Here is the fixed frame of a weighing cell for 0.01 mg steps. Zero: middle of its lower guide seat, y towards the moving hanger, z up.

- Guides: 26 mm foils, M2 screws x ±9, under z 0 and on z 50; the hanger has the same distance, each held to 0.015 mm. Off-centre errors are trimmed by two M3 screws, x ±16.5, with 15.8 N/mm springs, in steps near 0.015 mm.
- Lever: foil at y 80, z 40 to 46, x ±15; beam 10 mm wide, z 33 to 38; coil at y 38.
- Magnet, 36 mm across, below the coil, standing at z 11; 5 mm centring tube at y 38, M3 screws from below at y 26 and 50.
- Base pillars, 13.6 mm thick, M4 screws, z 5: (±25, 11), (0, 60).
- Ribbon posts: (±31, 74), z 46.
- Hanger's 4 mm stop pins: x ±11, z 22. Lever's M4 stop: (9, 16). Position sensor: M2, x ±5, z 35.5.
- Cover: an M3 screw from each side, y 33, z 8. Wires: bush in a 6 mm hole at (-26, 53).

Guides pull up to 2.7 N; 10 to 30 °C; 3,000 a year.

All the seats lie along one side view: a column for the guides, a bed for the magnet, and an upright whose head carries the lever. So the frame is sawn from an extruded 6061-T6 section, 6 mm thick throughout. Aluminium does not disturb the magnet's field. A length of 68 mm covers the base pillars and the ribbon posts.

Both guide seats are then milled from one zero, to hold 0.015 mm with the springs fitted. A 15 mm opening in the upright lets the 10 mm beam through.

For the trimming, the upper seat is a bridge, freed by a 3 mm slit and held by a web at each end. Each web is 10 mm long, 6 mm wide and 1.1 mm thick, about 550 N/mm stiff. One turn of a trim screw adds 0.5 x 15.8 = 7.9 N, so that end sinks 7.9 / 550 = 0.014 mm. The bridge is freed last, once its seat is finished. Each spring is fitted 1.2 mm shorter than its free length and presses with 1.2 x 15.8 = 19 N, which sinks the seat by 19 / 550, about 0.035 mm. So the upper seat is milled that much high, at z 50.035; the program shows it sunk to z 50, with the springs fitted.

The part in build123d (millimetres):

```python
"""Cell frame. Zero lies 83 mm nearer the hanger than the brief's, and 30 mm lower. The upper seat is a bridge on two thin webs. Two sprung screws draw its ends down, 0.015 mm a turn, to trim the corner load."""

from build123d import *

FOIL = 0.1
CLEAR = 3.4
PITCH = {1.6: 0.35, 2: 0.4, 3: 0.5, 4: 0.7, 6: 1}
CELL_WIRES = (-26, -30)
LOW_Z = 30
HIGH_Z = 80
BAND = 6
FRAME_Y = -80
FRAME_HALF = 34
FLEX_X = 9
BED_Z, BED_TOP, LEVER_Z, LEVER_T, HEAD_Z, UPRIGHT_Y = 35, 41, 63, 5, 70, -11
PIVOT_Y = -3
LONG_ARM = 42
PIVOT_X = 15
COIL_Y = PIVOT_Y - LONG_ARM
BED_MID = (BED_Z + BED_TOP) / 2
SEAT_THREAD = 4
CLAMP = (11, 5)
CLAMP_X = 2.75
LEVER_MID = LEVER_Z + LEVER_T / 2
HEAD_MID = HEAD_Z + CLAMP[1] / 2
SLIT_Z = (70.5, 73.5)
BRIDGE_HALF = 19.5
WEB_LENGTH = 10
WEB_T = 1.1
TRIM_X = 16.5
TRIM_THREAD = 11
GUARDS = [(11, 52), (-11, 52)]
GUARD_D = 4
POST_HOLE = 2.5
FRAME_POST_X = 31
RIBBON_R = 3
STOP_AT = (9, -67)
GATE_HALF = 7.5
SENSOR_X = 5
CELL_SCREWS = [(-25, -72), (25, -72), (0, -23)]
COVER_Y = -50
TUBE_D = 5
POT_SCREWS = [(0, -12), (0, 12)]
X, Y, Z = Plane.YZ, Plane.XZ, Plane.XY  # sketch planes, named by the axis that they look along
SIDES = (1, -1)


class via(tuple):
    """A point of an outline through which an arc passes."""


def outline(*points):
    """A face from corners (u, v), rounded corners (u, v, r) and via points."""
    edges, count = [], len(points)
    for k, p in enumerate(points):
        q, r = points[(k + 1) % count], points[(k + 2) % count]
        if not isinstance(p, via):
            edges.append(Edge.make_three_point_arc(p[:2], tuple(q), r[:2]) if isinstance(q, via) else Edge.make_line(p[:2], q[:2]))
    face = Face(Wire(edges))
    for u, v, r in (p for p in points if len(p) == 3):
        face = face.fillet_2d(r, [face.vertices().sort_by_distance((u, v, 0))[0]])
    return face if face.normal_at().Z > 0 else -face


def both(*half):
    """An outline that is symmetric about u = 0, from its right half."""
    return outline(*half, *(type(p)((-p[0], *p[1:])) for p in half[::-1] if p[0]))


def rect(u0, u1, v0, v1, r=0):
    return outline(*((u, v, r) if r else (u, v) for u, v in ((u0, v0), (u1, v0), (u1, v1), (u0, v1))))


def discs(d, *places):
    return [Face(Wire.make_circle(d / 2, Plane((*p, 0)))) for p in places or [(0, 0)]]


def prisms(faces, start, end, draft=0, along=Z, true=None):
    """Sketches extruded from level start to end, narrowing by the draft; they have their size at level true."""
    sign, solids = -1 if along is Y else 1, []
    way = along.z_dir * sign * (end - start)
    for face in faces if isinstance(faces, list) else [faces]:
        solid = Solid.extrude(along.offset(sign * start) * face, way)
        if draft:
            walls = [f for f in solid.faces() if abs(f.normal_at().dot(along.z_dir)) < 0.5]
            solid = solid.draft(walls, Plane(along.offset(sign * (start if true is None else true)).origin, z_dir=way), draft)
        solids.append(solid)
    return solids


def pad(*args, **words):
    add(prisms(*args, **words))


def cut(*args, **words):
    add(prisms(*args, **words), mode=Mode.SUBTRACT)


def tapped(d, places, start, depth, along=Z):
    """Blind threads; the drill goes two pitches further."""
    cut(discs(d, *places), start, start + depth, along=along)
    cut(discs(d - PITCH[d], *places), start, start + depth * (1 + 2 * PITCH[d] / abs(depth)), along=along)


def frame_section(stock=0):
    """Side view of the extrusion; stock lies on the three flexure seats."""
    y0, y1, seat = FRAME_Y - BAND, FRAME_Y, PIVOT_Y - FOIL / 2
    return [(y0, LOW_Z - stock), (y1, LOW_Z - stock), (y1, BED_Z), (UPRIGHT_Y, BED_Z), (UPRIGHT_Y, HEAD_Z), (seat + stock, HEAD_Z), (seat + stock, HEAD_Z + BAND),
            (UPRIGHT_Y - BAND, HEAD_Z + BAND), (UPRIGHT_Y - BAND, BED_TOP), (y1, BED_TOP), (y1, HIGH_Z + stock), (y0, HIGH_Z + stock)]


def seat_holes(y):
    return [(s * FLEX_X, y) for s in SIDES]


def clamp_holes(v, *us):
    return [(u + s * CLAMP_X, v) for u in us for s in SIDES]


TRIM_SCREWS = [(s * TRIM_X, FRAME_Y - BAND / 2) for s in SIDES]
FRAME_POSTS = [(s * FRAME_POST_X, PIVOT_Y - 2 * RIBBON_R) for s in SIDES]
BED_HOLES = [(x, COIL_Y + y) for x, y in POT_SCREWS]

end, web, r = BRIDGE_HALF + WEB_LENGTH, HIGH_Z - WEB_T, (SLIT_Z[1] - SLIT_Z[0]) / 2
with BuildPart() as p:
    pad(outline(*frame_section()), -FRAME_HALF, FRAME_HALF, along=X)
    cut(rect(-GATE_HALF, GATE_HALF, -20, 0), LEVER_Z - 2, HIGH_Z)
    tapped(2, seat_holes(FRAME_Y - BAND / 2), LOW_Z, SEAT_THREAD)
    tapped(2, seat_holes(FRAME_Y - BAND / 2), HIGH_Z, -SEAT_THREAD)
    cut(both((end, SLIT_Z[0], r), (end, web, r), (BRIDGE_HALF, web, r), (BRIDGE_HALF, SLIT_Z[1])), FRAME_Y, FRAME_Y - BAND, along=Y)
    cut(discs(CLEAR, *TRIM_SCREWS), HIGH_Z, SLIT_Z[1])
    tapped(3, TRIM_SCREWS, SLIT_Z[0], -TRIM_THREAD)
    cut(discs(4, *CELL_SCREWS, STOP_AT) + discs(TUBE_D, (0, COIL_Y)) + discs(CLEAR, *BED_HOLES) + discs(6, CELL_WIRES), BED_Z, BED_TOP)
    cut(discs(GUARD_D, *GUARDS), UPRIGHT_Y, UPRIGHT_Y - BAND, along=Y)
    cut(discs(POST_HOLE, *FRAME_POSTS), HEAD_Z, HEAD_Z + BAND)
    tapped(2, clamp_holes(HEAD_MID, PIVOT_X, -PIVOT_X), PIVOT_Y - FOIL / 2, -SEAT_THREAD, Y)
    cut(discs(2.4, *((s * SENSOR_X, LEVER_MID) for s in SIDES)), FRAME_Y, FRAME_Y - BAND, along=Y)
    for s in SIDES:
        tapped(3, [(COVER_Y, BED_MID)], s * FRAME_HALF, -s * 7, X)

result = p.part
```
